Two of these pins per robot hand, 200 a year, each connect a small linear actuator to the lever that it moves.

The pin sits in a reamed 3 mm bore through an aluminium tongue 9.9 mm wide and stands out on one side only. One of the two tongues is solid; the other has a slot 4.2 mm wide in its middle. The actuator's eye is 3 mm thick with a 3 mm bore. It runs on the part that stands out, with 0.05 mm of room on each side, and turns a few tens of degrees. A DIN 6799 clip of size 2.3, 0.6 mm thick, keeps it on. As the lever turns, the pin swings through an opening in a cover, whose edge stands 14.95 mm from the tongue's far face.

The actuator pushes and pulls with 200 N, and with 300 N at its peak. The pin must not creep out of the tongue. Greased, indoors.

The eye hangs on one side, so bending decides. Its middle is 1.55 mm outside the tongue: 300 N × 1.55 mm on a 3 mm section (2.65 mm³) gives 175 MPa. That is light work for tempered 42CrMo4, so 3 mm is enough. The pin is turned and its seats are ground.

It has two diameters. The first 9.9 mm are 3.02 mm and press into the tongue over its full width, so both cheeks of the slotted tongue grip as well. The rest is 2.99 mm, and the eye runs on it.

The clip's groove starts at 13.0 mm, which is the tongue, the eye and 0.05 mm on each side of the eye. It is 2.3 mm in diameter and 0.65 mm wide. Beyond it a collar of 0.8 mm holds the clip, and the pin ends at 14.45 mm, 0.5 mm clear of the cover. Both ends have a lead-in.

The model, in build123d:

```python
"""Rod eye pin."""

from build123d import *

PRESS = 0.02
CLOSE = 0.01  # off a ground pin or journal in its reamed hole (H7/f6)
SIDE = 0.05  # between a tongue and each cheek of its fork, and on each side of the actuator's eye
LEAD = 0.3  # lead-in of holes and shaft ends
FORK = 5
TONGUE = FORK - SIDE
JOINT_PIN = 3
EYE_T = 3
SPINE = 1.5
Z = Vector(0, 0, 1)


def spun(profile, origin=(0, 0, 0), way=Z, mode=Mode.ADD):
    """Revolves (radius, height) points about the line from origin along way."""
    plane = Plane(origin, z_dir=way)
    points = [plane.from_local_coords((r, 0, h)) for k, (r, h) in enumerate(profile) if (r, h) != profile[k - 1]]
    return revolve(Face(Wire.make_polygon(points)), Axis(origin, way), mode=mode)


def pin_profile(d, length, pressed, press=PRESS, tip=None):
    """A ground pin along z: the end at 0 is pressed in, the rest runs; tip: the length of a taper at its far end."""
    tight, free, c = (d + press) / 2, (d - CLOSE) / 2, min(d / 10, pressed / 5, LEAD)
    return [(0, 0), (tight - c, 0), (tight, c), (tight, pressed), (free, pressed), (free, length - (tip or c)), (free - c, length), (0, length)]


def clip_pin_profile(pressed):
    """An actuator's pin, with the groove for a DIN 6799 2.3 clip."""
    groove = pressed + EYE_T + 2 * SIDE
    head = pin_profile(JOINT_PIN, groove + 1.45, pressed)
    return head[:5] + [(head[4][0], groove), (1.15, groove), (1.15, groove + 0.65), (head[4][0], groove + 0.65)] + head[5:]


CLIP_PINS = {"Rod eye pin": 2 * TONGUE, "Rear eye pin": TONGUE + SPINE}
name = "Rod eye pin"

with BuildPart() as p:
    spun(clip_pin_profile(CLIP_PINS[name]))

result = p.part
```
